Between a robot's flange and its gripper sits a short welded stand, and this is its outer plate. Datum: the tool axis at the plate's middle. Welded to its back are a tube, Ø54 with a 4 mm wall, and four ribs, 6 mm thick, that reach 72 mm out at 30, 150, 210 and 330°.

Six M8 cap screws with 13 mm heads hold the stand to the robot. They lie behind the plate on Ø80, at 0, 60, 120° and so on, and must go in and out through it. On the front a gripper plate is fixed by M8 screws from behind, at ±55 and ±75 mm (x, y). A hose clip needs two M6 threads, at y = −44 and −82 on the centre line. A swing loads the plate with up to 150 N·m. 1,500 a year.

The plate is flat and gets welded, so I cut it from S235 by laser, with the holes in the same run. Only the M6 threads are left for the drilling jig.

Six Ø15 holes on Ø80 let the screw heads and the key through. The ribs lie midway between them, and each hole keeps 9.5 mm to the nearest rib and 5.5 to the tube, enough for the welds. The outline, 140 × 180 with 6 mm corners, leaves 15 mm from each gripper screw to the edge.

Across the narrower spacing, 150 N·m loads each of the four screws with 150 / 0.11 / 2 = 680 N. From a rib's tip to a screw is 40 mm. A strip 50 wide and 10 thick is bent there to 27,200 / 833 = 33 MPa, a seventh of S235's yield stress, and its end gives 680 × 40³ / (3 × 210,000 × 4,167) = 0.017 mm, so 10 mm is strong and stiff enough without more ribs. The middle has a Ø30 hole.

The model, in CadQuery:

```python
"""Adapter plate."""

import cadquery as cq

TOOL_BOLTS = (6, 80, 0)
CLAMP_FEET = 38
ADAPTER_T = 10
ADAPTER_PLATE, TOOL_CLIP = (140, 180), (0, -63)
ADAPTER_BOLTS = [(i * 55, j * 75) for i in (-1, 1) for j in (-1, 1)]

count, bolt_circle, start = TOOL_BOLTS
x, y = TOOL_CLIP

result = (
    cq.Workplane("XY")
    .box(*ADAPTER_PLATE, ADAPTER_T, centered=(True, True, False))
    .edges("|Z")
    .fillet(6)
    .faces(">Z")
    .workplane(origin=(0, 0, ADAPTER_T))
    .pushPoints(ADAPTER_BOLTS)
    .hole(9)
    .polarArray(bolt_circle / 2, start, 360, count)
    .hole(15)
    .pushPoints([(0, 0)])
    .hole(30)
    .pushPoints([(x, y + CLAMP_FEET / 2), (x, y - CLAMP_FEET / 2)])
    .hole(6)
)
```
